This is the cylinder and foot of a small air-driven swing clamp; with z up from its mounting face, it takes four M4 cap screws (7 mm heads, from above) on a 30 mm square and two M5 gasket fittings on the +x side, inside a 45 mm square and below z = 69. A 13 mm tall piston runs in a 25 mm bore, its underside between z = 11 and 37, stops on a 17 mm boss and sends a 14 mm rod out of the top through a 14 x 1.5 O-ring and a 14 x 19 x 2.5/3.6 packing with a dust lip; from below comes a cover with a 35.9 mm flange to z = 6 and, sealed in the bore by an O-ring, a 24.94 mm spigot to z = 9.3, six M2.5 x 8 screws on a 30 mm circle (first at +x) and an M4 set screw from +y at z = 3.1. Air reaches 1.0 MPa, the rod presses sideways with 340 N, low mass matters, and 3,000 are made a year.

Low mass and a machined bore point to 6061-T6, sawn from 40 mm square bar, turned from both ends and clear anodised. The M4 heads come within 17.7 mm of the axis, so the barrel is 35 mm across above a 23 mm base.

The piston's top reaches z = 50, which sets the roof. Above it the rod runs directly in a 6.8 mm guide between the two seal grooves: 340 N / (14 × 6.8) = 3.6 MPa, low enough for greased anodising without a bush.

The lower port sits 8.5 mm off centre. On centre it would cut into the cover screw's hole at +x; here it also keeps 1.75 mm from the mounting hole. The upper port is joined to the bore by a 2 mm hole from the roof. It starts 9.9 mm out, so the piston's boss never covers it, and leans 10 degrees outward so that the drill chuck can come up the middle of the bore.

The model, in FreeCAD:

```python
"""Body. Base, barrel and closed head in one piece; the mounting face is z = 0."""

import math
import FreeCAD as App
import Part
from FreeCAD import Vector

BORE, ROD = 25, 14
CLAMP_STROKE = 12
SWING_STROKE = 14
STROKE = CLAMP_STROKE + SWING_STROKE
PITCH = {2: 0.4, 2.5: 0.45, 4: 0.7, 5: 0.8, 6: 1, 8: 1}  # M8 is fine, the others coarse
DRILL_POINT = 140
EDGE = 0.3
LEAD_IN, LEAD_IN_SIDE = 0.7, 0.4  # 30 degree mouths that O-rings enter
BASE, BASE_H, CORNERS = 40, 23, 51
BARREL, BODY_H, BARREL_EDGE, ROOT = 35, 65, 1, 0.4
MOUNT_PITCH, MOUNT_HOLE = 30, 4.5  # for four M4 screws of the fixture
RECESS, RECESS_H = 36, 6  # takes the cover's flange
PACKING_GROOVE, PACKING_Z, PACKING_W = 19, 60.8, 3
MOUTH = 15  # clear of the rod, so the wall over the packing bears nothing; the dust lip fills the gap
ROD_RING_GROOVE, ROD_RING_Z = 16.6, 52  # under 12% squeeze on the chromed rod; the greased guide lies between the two seals
CORD_GROOVE_W = 2
PORT, PORT_THREAD, PORT_DRILL = 5, 5, 7.5  # M5 x 0.8 ports for gasket fittings
UPPER_PORT_Z, SPOT_FACE, SPOT_DEPTH = 57, 8.5, 0.45
LOWER_PORT_Y, LOWER_PORT_Z = -8.5, 9.5
LOWER_AIRWAY, LOWER_AIRWAY_Z, LOWER_AIRWAY_DEPTH = 1.5, 10, 12.5
UPPER_AIRWAY, UPPER_AIRWAY_X, UPPER_AIRWAY_DEPTH = 2, 9.9, 6  # from the roof into the port, behind its thread
UPPER_AIRWAY_SLANT = 10  # degrees outward, so that the drill's chuck comes up the middle of the bore
SPOT_X = BARREL / 2 - SPOT_DEPTH
COVER_SUNK, COVER_TOP = 0.2, 11  # above the mounting face
FLANGE_H = RECESS_H - COVER_SUNK
COVER_SCREW = 2.5
COVER_SCREWS = 6
COVER_PCD = 30
COVER_THREAD, COVER_DRILL = 6.2, 7.6
PIN_Z = COVER_SUNK + FLANGE_H / 2
SET_HOLE = 4.4
PISTON_H = 13
ROOF = COVER_TOP + PISTON_H + STROKE


def point_length(d):
    """Height of a drill's point."""
    return d / 2 / math.tan(math.radians(DRILL_POINT / 2))


def polar(radius, degrees):
    return radius * math.cos(math.radians(degrees)), radius * math.sin(math.radians(degrees))


def on_circle(pcd, count, start=0):
    return [polar(pcd / 2, start + 360 * k / count) for k in range(count)]


def section(*points):
    """Half the section of a turned shape, from (radius, z) points."""
    corners = [Vector(r, 0, z) for r, z in points]
    return Part.Face(Part.makePolygon(corners + corners[:1]))


def groove(face, root, z, width):
    """Section points of a groove from one diameter to another, going up."""
    return [(face / 2, z), (root / 2, z), (root / 2, z + width), (face / 2, z + width)]


def blind_hole(d, depth, mouth=None, mouth_depth=0, lead=EDGE, flat=False):
    """What a pointed or flat drill takes out below z = 0, its first part opened by a tap or reamer."""
    wall = [(mouth / 2, -mouth_depth), (mouth / 2, -lead), (mouth / 2 + lead, 0)] if mouth else []
    half = section((0, 0), (0, -depth - (0 if flat else point_length(d))), (d / 2, -depth), (d / 2, -mouth_depth), *wall)
    return half.revolve(Vector(0, 0, 0), Vector(0, 0, 1), 360)


def tapped_hole(d, thread, depth, lead=EDGE, flat=False):
    return blind_hole(d - PITCH[d], depth, d, thread, lead, flat)


def facing(at, way):
    """A place on a face that looks that way."""
    return App.Placement(at, App.Rotation(Vector(0, 0, 1), way)).toMatrix()


rod, bore, mouth = ROD / 2, BORE / 2, MOUTH / 2
body = Part.makeBox(BASE, BASE, BASE_H, Vector(-BASE / 2, -BASE / 2, 0))
body = body.common(Part.makeCylinder(CORNERS / 2, BASE_H))
for x in (-MOUNT_PITCH / 2, MOUNT_PITCH / 2):
    for y in (-MOUNT_PITCH / 2, MOUNT_PITCH / 2):
        body = body.cut(Part.makeCylinder(MOUNT_HOLE / 2, BASE_H, Vector(x, y, 0)))
rims = [e for e in body.Edges if abs(e.CenterOfMass.z - BASE_H / 2) > BASE_H / 2 - 0.001]
body = body.makeChamfer(EDGE, rims)

# Barrel
barrel = Part.makeCylinder(BARREL / 2, BODY_H - BASE_H, Vector(0, 0, BASE_H))
barrel = barrel.makeFillet(BARREL_EDGE, [e for e in barrel.Edges if abs(e.CenterOfMass.z - BODY_H) < 0.001])
body = body.fuse(barrel).removeSplitter()
root = [e for e in body.Edges
        if isinstance(e.Curve, Part.Circle)
        and abs(e.Curve.Radius - BARREL / 2) < 0.001
        and abs(e.CenterOfMass.z - BASE_H) < 0.001]
body = body.makeFillet(ROOT, root)

# Cover recess, bore, and the rod guide between its two seal grooves
inside = section((0, 0), (RECESS / 2 + EDGE, 0), (RECESS / 2, EDGE), (RECESS / 2, RECESS_H),
                 (bore + LEAD_IN_SIDE, RECESS_H), (bore, RECESS_H + LEAD_IN), (bore, ROOF), (rod + LEAD_IN, ROOF), (rod, ROOF + LEAD_IN),
                 *groove(ROD, ROD_RING_GROOVE, ROD_RING_Z, CORD_GROOVE_W), *groove(ROD, PACKING_GROOVE, PACKING_Z, PACKING_W)[:-1],
                 (mouth, PACKING_Z + PACKING_W), (mouth, BODY_H - EDGE / 3), (mouth + EDGE / 3, BODY_H), (0, BODY_H))
body = body.cut(inside.revolve(Vector(0, 0, 0), Vector(0, 0, 1), 360))
for x, y in on_circle(COVER_PCD, COVER_SCREWS):
    hole = tapped_hole(COVER_SCREW, COVER_THREAD, COVER_DRILL, EDGE / 3)
    body = body.cut(hole.transformed(facing(Vector(x, y, RECESS_H), Vector(0, 0, -1))))

# Clamping port, and its airway through the roof
spot = Vector(SPOT_X, 0, UPPER_PORT_Z)
body = body.cut(Part.makeCylinder(SPOT_FACE / 2, 2 * SPOT_DEPTH, spot, Vector(1, 0, 0)))
port = tapped_hole(PORT, PORT_THREAD, PORT_DRILL, flat=True)
body = body.cut(port.transformed(facing(spot, Vector(1, 0, 0))))
slant = math.radians(UPPER_AIRWAY_SLANT)
way = Vector(-math.sin(slant), 0, -math.cos(slant))
start = Vector(UPPER_AIRWAY_X, 0, ROOF) + way * EDGE
airway = blind_hole(UPPER_AIRWAY, EDGE + UPPER_AIRWAY_DEPTH)
body = body.cut(airway.transformed(facing(start, way)))

# Release port, and its airway into the bore above the cover's seal
body = body.cut(port.transformed(facing(Vector(BASE / 2, LOWER_PORT_Y, LOWER_PORT_Z), Vector(1, 0, 0))))
airway = blind_hole(LOWER_AIRWAY, LOWER_AIRWAY_DEPTH)
body = body.cut(airway.transformed(facing(Vector(BASE / 2, LOWER_PORT_Y, LOWER_AIRWAY_Z), Vector(1, 0, 0))))

# Way in for the cover's set screw
body = body.cut(Part.makeCylinder(SET_HOLE / 2, BASE - RECESS, Vector(0, BASE / 2, PIN_Z), Vector(0, -1, 0)))

result = body.removeSplitter()
Part.show(result)
```
